This is the basic strut of a toy construction set: 800,000 a year, pushed together and pulled apart by children, indoors.

Connectors go in at both ends. Their centres must stand 53 mm apart, and each has a shoulder 9.5 mm from its centre that stops on the strut's end. Their plugs are square, 15.95 mm at the corners and 16.15 mm over a 3 mm land in the middle of each side, and reach 10.5 mm in. Some have two springy blades instead, 16.5 mm over their outer faces, 15.95 mm high and 11.7 mm long.

The strut's own end must also push into a square recess, 5.5 mm deep, whose gripping ribs stand 18.8 mm apart.

When a child leans on the toy, a plug levers in the strut's end with about 1 N m. The end must not split.

Shoulder to shoulder, 53 less twice 9.5 leaves a length of 34 mm. The recess asks for a 19 mm square outside, 0.2 mm tight on its ribs. A 16 mm square inside suits the plugs and leaves 1.5 mm walls that bow over the lands.

Bending is mild: 1 N m on a section modulus of about 500 mm³ gives 2 MPa. The danger is the levered plug prying at the free edge. Each mouth therefore opens by 0.25 mm a side over 2.5 mm, so the plug bears further in, and the inside corners have a 0.8 mm radius where the load gathers.

It is moulded in ABS with a core from each end. The bore is parallel to 6 mm deep, then drafted 0.6 degrees to the middle. The piece lies on its diagonal in the parting, so the outside stays a true square without draft and fits the recess either way round.

The model, in CadQuery:

```python
"""Tube."""

from math import atan2, degrees
import cadquery as cq

WALL = 1.5
DRAFT = 0.6  # degrees, on the cores beyond their parallel seat
SQUARE = 19
CORNER = 1.5
SOCKET = SQUARE - 2 * WALL
SEAT = 6  # parallel length of sockets and plugs
TUBE_LENGTH = 34
TUBE_FILLET, TUBE_LEAD, TUBE_LEAD_LENGTH = 0.8, 0.25, 2.5  # the long lead-in keeps a levered plug off the tube's free edge


def square(size, corner):
    return cq.Sketch().rect(size, size).vertices().fillet(corner)


def socket(depth, size=SOCKET, seat=SEAT, corner=TUBE_FILLET, lead=TUBE_LEAD, lead_length=TUBE_LEAD_LENGTH):
    """The room of a square socket, from its mouth along z."""
    mouth = (
        cq.Workplane("XY")
        .placeSketch(square(size + 2 * lead, corner + lead))
        .extrude(lead_length, taper=degrees(atan2(lead, lead_length)))
    )
    parallel = (
        cq.Workplane("XY")
        .workplane(offset=lead_length)
        .placeSketch(square(size, corner))
        .extrude(seat - lead_length)
    )
    drafted = (
        cq.Workplane("XY")
        .workplane(offset=seat)
        .placeSketch(square(size, corner))
        .extrude(depth - seat, taper=DRAFT)
    )
    return mouth.union(parallel).union(drafted)


room = socket(TUBE_LENGTH / 2)

tube = (
    cq.Workplane("XY")
    .placeSketch(square(SQUARE, CORNER))
    .extrude(TUBE_LENGTH)
    .faces("|Z")
    .edges()
    .chamfer(0.3)
    .cut(room)
    .cut(room.rotate((0, 0, TUBE_LENGTH / 2), (1, 0, TUBE_LENGTH / 2), 180))
)

result = tube
```
